A climbing rover swings each of its track arms with a shaft that also serves as axle for the track's drive wheel. Distances run outward from the inner face of the first bearing.

- Bearings 20 x 37 x 9 mm start at 0, 40, 80 and 110 mm. The first two are fixed in the body; the others carry the drive wheel.
- Belt pulley hub from 50 to 79 mm and arm hub from 120 to 151 mm, both bored 20 mm with two opposite 6 mm keyways.
- Inner rings, sleeves and hubs, with a 1 mm shim wherever a hub meets an inner ring, form one stack, which must be clamped endwise. Beyond 151 mm the arm hub has a pocket 27 mm wide and 7 mm deep.
- A 6 x 3 mm disc magnet turns with the inner end, for an angle sensor whose face lies at -4.5 mm. Nothing magnetic should surround it.
- Peaks: torque 53 N m; across the shaft 211 N at 123 mm, and from the belts, with their pre-tension, about 1,250 N at 63 mm and 510 N at 86 mm.
- Four a year.

The magnet rules out ordinary steel, so I choose among aluminium alloys. Each hub takes two opposite keys, and keyways 3.5 mm deep leave 13 mm between their floors. Taken as a 13 mm round bar, that section sees 53,000 x 16 / (pi x 13^3) = 123 MPa in torsion. Where the first keyway starts, bending adds at most 49,000 x 32 / (pi x 13^3) = 227 MPa. 7075-T6, with a yield of about 500 MPa, has room for both.

The shaft is turned to 20 mm over its full 150 mm, so every bearing and hub slides on from one end. A 24.5 mm collar, 3 mm thick, stops the first inner ring and holds the magnet in a 6.1 mm seat, 1.5 mm from the sensor. The other end stops 1 mm short of the hub's pocket floor, so a washer under an M6 screw clamps the stack and not the shaft. The keyways are milled 28 mm long, centred at 64.5 and 134.5 mm.

The model, in build123d:

```python
"""Flipper shaft."""

from collections import namedtuple
from build123d import *

EDGE = 0.5  # lead-in chamfer
WHEEL_HUB_L = 29
SIDE_PLATE_V, SIDE_PLATE_T = 232, 6
SIDE_FACE_V = SIDE_PLATE_V + SIDE_PLATE_T
Bearing = namedtuple("Bearing", "bore outside width ring seat")
AXLE_BEARING = Bearing(20, 37, 9, 25.5, 36.98)
BEARING_SPAN = 40
HUB_SPAN = 30
SHOULDER_D = 24.5
SHIM_T = 1
HOUSING_L, TRACK_HUB_L = BEARING_SPAN + AXLE_BEARING.width, HUB_SPAN + AXLE_BEARING.width
HOUSING_V, FLIPPER_PULLEY_V = SIDE_FACE_V - HOUSING_L, SIDE_FACE_V + SHIM_T
TRACK_HUB_V = FLIPPER_PULLEY_V + WHEEL_HUB_L + SHIM_T
FLIPPER_HUB_V = TRACK_HUB_V + TRACK_HUB_L + SHIM_T
COLLAR_L = 3
MAGNET_H = 3
MAGNET_SEAT = 6.1
SHAFT_TAP = 16
KEY_W = 6
KEY_L = 28
KEY_SEAT = 3.5
KEY_VS = [v + EDGE + KEY_L / 2 for v in (FLIPPER_PULLEY_V, FLIPPER_HUB_V)]
TRACK_V = 312
CHEEK_T = 3
CHEEK_GAP = 40
CHEEK_VS = (TRACK_V - CHEEK_GAP / 2 - CHEEK_T, TRACK_V + CHEEK_GAP / 2)
HUB_FLANGE_T = 4
HUB_H = 8
HUB_POCKET = 7
HUB_FACE_V = CHEEK_VS[1] + CHEEK_T + HUB_FLANGE_T + HUB_H
SHAFT_L = HUB_FACE_V - HUB_POCKET - 1 - HOUSING_V
TAP_DRILL = {3: 2.5, 4: 3.3, 5: 4.2, 6: 5, 12: 10.5, 16: 14.5}
PITCH = {3: 0.5, 4: 0.7, 5: 0.8, 6: 1, 12: 1.5, 16: 1.5, 22: 1.5}
UP, DOWN = (Align.CENTER, Align.CENTER, Align.MIN), (Align.CENTER, Align.CENTER, Align.MAX)


def boss(diameter, start, end, mode=Mode.ADD):
    with Locations((0, 0, start)):
        Cylinder(diameter / 2, end - start, align=UP, mode=mode)


def bore(diameter, start, end):
    boss(diameter, start, end, Mode.SUBTRACT)


def tapped(thread, depth):
    """A blind thread below the current places, drilled three pitches deeper."""
    Cylinder(thread / 2, depth, align=DOWN, mode=Mode.SUBTRACT)
    Cylinder(TAP_DRILL[thread] / 2, depth + 3 * PITCH[thread], align=DOWN, mode=Mode.SUBTRACT)


def rims(part, *circles):
    """The round edges (diameter, z) about the piece's axis."""
    return [edge for edge in part.edges().filter_by(GeomType.CIRCLE) for d, z in circles
            if abs(edge.radius - d / 2) < 1e-3 and (edge.arc_center - Vector(0, 0, z)).length < 1e-3]


d = AXLE_BEARING.bore
with BuildPart() as part:
    boss(SHOULDER_D, -COLLAR_L, 0)
    boss(d, 0, SHAFT_L)  # 6904, h6: the inner rings are clamped endwise
    chamfer(rims(part, (SHOULDER_D, -COLLAR_L), (d, SHAFT_L)), EDGE)
    bore(MAGNET_SEAT, -COLLAR_L, MAGNET_H - COLLAR_L)
    with Locations((0, 0, SHAFT_L)):
        tapped(6, SHAFT_TAP)
    for way in (-1, 1):
        with BuildSketch(Plane.YZ.offset(way * d / 2)):
            with Locations(*[(0, v - HOUSING_V) for v in KEY_VS]):
                SlotOverall(KEY_L, KEY_W, rotation=90)
        extrude(amount=-way * KEY_SEAT, mode=Mode.SUBTRACT)

result = part.part
```
